- Carries the coil that moves a toy bird: 680 turns of enamelled wire, 0.1 mm over the enamel.
- Datum: middle of the end face toward the magnet; z runs along the axis, away from the magnet.
- Seat in the bird's shells: 9.1 mm across and 6.1 mm long, narrowing to 8.5 mm between z 1.25 and 4.75.
- The left shell has a notch 5.1 mm wide, reaching 6.45 mm from the axis, from z -1.75 to 1.25.
- The magnet's cup, 6.8 mm across, comes within 0.2 mm of the end face.
- Two tinned pins, 0.8 x 4.5 mm, knurled at the end that is pressed in, take the winding's ends and two leads, all soldered by hand.
- The coil must pull, never push, so it may go in only one way round.
- No iron: the magnet must fall back under a very small weight.
- 400,000 a year.

A soldering iron touches the pins right beside the plastic, so I choose PA6, which melts near 220 °C. ABS would soften at about half that.

The spool is 9 mm across and 6 mm long, with 0.8 mm flanges on a 4.2 mm core. Up to a winding of 8.4 mm that leaves 4.4 x 2.1 = 9.2 mm². The wire needs 680 x 0.1² = 6.8 mm², so it needn't be laid perfectly. The core is hollow, which keeps its wall close to the flanges' 0.8 mm.

A terminal block 5 mm wide stands out to 6.4 mm on one side and fits the shell's notch, so the coil can't be turned or reversed. It holds the pins 3 mm apart, beyond the magnet's cup. Their holes are 0.01 mm tight for a press fit, in which the pins' knurl does the holding. A 1 mm slot in the flange lets the wire's start in to the core.

The mould parts along the axis, with one side core for bore, slot and pin holes.

CAD program (CadQuery, mm):

```python
"""Bobbin."""

import cadquery as cq

DRAFT = 1
GLUE = 0.05  # gap of a glued seat
COIL_D = 9
COIL_L = 6
COIL_FLANGE = 0.8
COIL_CORE_D = 4.2
COIL_BORE = 2.6
TAG_FROM, TAG_TO, TAG_W, TAG_T, START_SLOT = 4.3, 6.4, 5, 1.8, 1  # the bobbin's terminal block, which is also its key
COIL_PIN_D = 0.8
COIL_PIN_PITCH = 3
COIL_PIN_GRIP = 0.01

COIL_PINS = [(-(TAG_FROM + TAG_TO) / 2, hand * COIL_PIN_PITCH / 2) for hand in (1, -1)]  # start and finish


def bobbin_cores(depth):
    """The bobbin's bore, start slot and pin holes, which open toward the magnet."""
    bore = cq.Workplane("XY").circle(COIL_BORE / 2).extrude(COIL_L, taper=DRAFT)
    slot = cq.Workplane("XY", origin=(-COIL_CORE_D / 2 - GLUE - TAG_TO, 0, COIL_FLANGE - depth)).box(
        TAG_TO, START_SLOT, depth, centered=(False, True, False)
    )
    pins = (
        cq.Workplane("XY", origin=(0, 0, COIL_FLANGE))
        .pushPoints(COIL_PINS)
        .circle((COIL_PIN_D - COIL_PIN_GRIP) / 2)
        .extrude(-depth)
    )
    return bore, slot, pins


def make_bobbin():
    """Its terminal block fits the left shell's notch one way only. The winding starts on the pin at y = +1.5, enters by the slot, and runs clockwise as the magnet sees it."""
    flange = cq.Workplane("XY").circle(COIL_D / 2).extrude(COIL_FLANGE)
    bobbin = (
        cq.Workplane("XY")
        .circle(COIL_CORE_D / 2)
        .extrude(COIL_L)
        .union(flange)
        .union(flange.translate((0, 0, COIL_L - COIL_FLANGE)))
    )
    tongue = cq.Workplane("XY", origin=(-TAG_TO, 0, 0)).box(
        TAG_TO, TAG_W, COIL_FLANGE, centered=(False, True, False)
    )
    block = cq.Workplane("XY", origin=(-TAG_TO, 0, COIL_FLANGE - TAG_T)).box(
        TAG_TO - TAG_FROM, TAG_W, TAG_T, centered=(False, True, False)
    )
    bobbin = bobbin.union(tongue).union(block)
    for core in bobbin_cores(TAG_T):
        bobbin = bobbin.cut(core)
    return bobbin


result = make_bobbin()
```
